A wheel that hits a kerb pushes its lower suspension hinge along the robot with up to 850 N, and pulls it as hard in reverse. The hinge's screw passes through an upright sheet plate that can't take this. Design the piece that carries the force into the belly pan's sloping end.

Datum: the ramp's upper face at the foot of the slope, with y up the slope.
- The ramp is 3 mm sheet with 7 mm holes at y = 18, 52 and 86, for M6 screws from below.
- The hinge's M6 screw crosses the plate's face at y = 121.6, 10 mm above the ramp, and reaches 15 mm beyond it, toward the foot.
- The screw is square to the plate. The plate leans 10.5° up the slope from square to the ramp.

Wet and salty surroundings; 4,000 a year.

The force should run straight from the hinge screw into the ramp, so this is a solid bar lying on the slope with the screw entering its end. Flat 6061-T6 bar, 12 mm wide and 20 mm high, puts the screw at mid-height. It is sawn, drilled, tapped and anodised.

The upper end is mitred by 10.5°, so it lies flat on the plate and the screw enters square to that face. The M6 thread there is 17 mm deep for the screw's 15 mm. Three more M6 threads go through the bar at 18, 52 and 86 mm. The ramp's 7 mm holes let the bar be drawn against the plate before those screws are tightened.

The weakest section is at a cross hole: (12 - 6) x 20 = 120 mm², or 7 MPa at 850 N. The pull is tilted to the bar and passes 6.6 mm off its middle there, which adds about 14 MPa of bending. The bar is 115 mm long and runs 10 mm past the lowest screw.

The model, in build123d:

```python
"""Cradle strut."""

import math
from functools import cache
from build123d import *

AXLE_Y = 336
T = 3.04
PAN_Z = 115
CRADLE = 29.5
INNER_Y = AXLE_Y - CRADLE - T
RAMP_Y, STRUT, STRUT_HOLES = 186, (12, 20, 8), (18, 52, 86)  # the struts' width, height and start, and their screws, up the pan's ramp
LOWER_Z = 150
Z = Vector(0, 0, 1)
CUT = Mode.SUBTRACT


def polar(radius, degrees):
    return radius * math.cos(math.radians(degrees)), radius * math.sin(math.radians(degrees))


def rect(a0, a1, b0, b1, r=0):
    return [(a0, b0, r), (a1, b0, r), (a1, b1, r), (a0, b1, r)]


def sketch(axis, at, corners):
    """A face square to axis, through corners (a, b) or (a, b, radius); a and b are the other two of x, y, z."""
    plane = {"x": Plane.YZ, "y": Plane.ZX, "z": Plane.XY}[axis].offset(at)
    flat = [((c[1], c[0]) if axis == "y" else c[:2], c[2] if len(c) > 2 else 0) for c in corners]
    if sum(p[0] * q[1] - p[1] * q[0] for (p, _), (q, _) in zip(flat, flat[1:] + flat[:1])) < 0:
        flat.reverse()
    with BuildSketch(plane) as face:
        Polygon(*[p for p, _ in flat], align=None)
        for radius in sorted({r for _, r in flat if r}):
            fillet([v for v in face.vertices() if any(r == radius and math.dist(p, (v.X, v.Y)) < 1e-6 for p, r in flat)], radius)
    return face.sketch


def pins(points, way, d, length, end_d=None, mode=Mode.ADD):
    """A round boss from each point along way; with end_d it is drafted."""
    planes = [Plane(p, z_dir=way) for p in points]
    add([Solid.make_cone(d / 2, end_d / 2, length, p) if end_d else Solid.make_cylinder(d / 2, length, p) for p in planes], mode=mode)


def holes(points, way, d, depth, end_d=None):
    pins(points, way, d, depth, end_d, CUT)


def drillings(points, way, d, depth):
    """Blind holes with the point of a 118 degree drill."""
    holes(points, way, d, depth)
    holes([Vector(p) + way * depth for p in points], way, d, 0.3 * d, 0.02)


RAMP_ANGLE = 10.5
RAMP = Location((0, RAMP_Y, PAN_Z + T / 2), (RAMP_ANGLE, 0, 0)) * Pos(0, 0, T / 2)  # on the rear ramp's upper face, with y up its slope
STRUT_SEAT, STRUT_WAY = (RAMP.inverse() * Pos(0, INNER_Y, LOWER_Z)).position, Vector(0, *polar(1, 180 - RAMP_ANGLE))  # where the hinge's screw enters a strut, and its way
STRUT_THREAD = (17, 21)  # tapped and drilled


@cache
def make_cradle_strut():
    """A bar on the pan's ramp. The lower link's hinge screw goes into its mitred end, so that the wheel's push and pull reach the pan in its plane."""
    width, height, start = STRUT
    with BuildPart() as strut:
        extrude(sketch("y", start, rect(-width / 2, width / 2, 0, height)), STRUT_SEAT.Y)
        split(bisect_by=Plane(STRUT_SEAT, z_dir=STRUT_WAY))
        holes([(0, y, 0) for y in STRUT_HOLES], Z, 6, height)
        holes([STRUT_SEAT], STRUT_WAY, 6, STRUT_THREAD[0])
        drillings([STRUT_SEAT], STRUT_WAY, 5, STRUT_THREAD[1])
    return strut.part


result = make_cradle_strut()
```
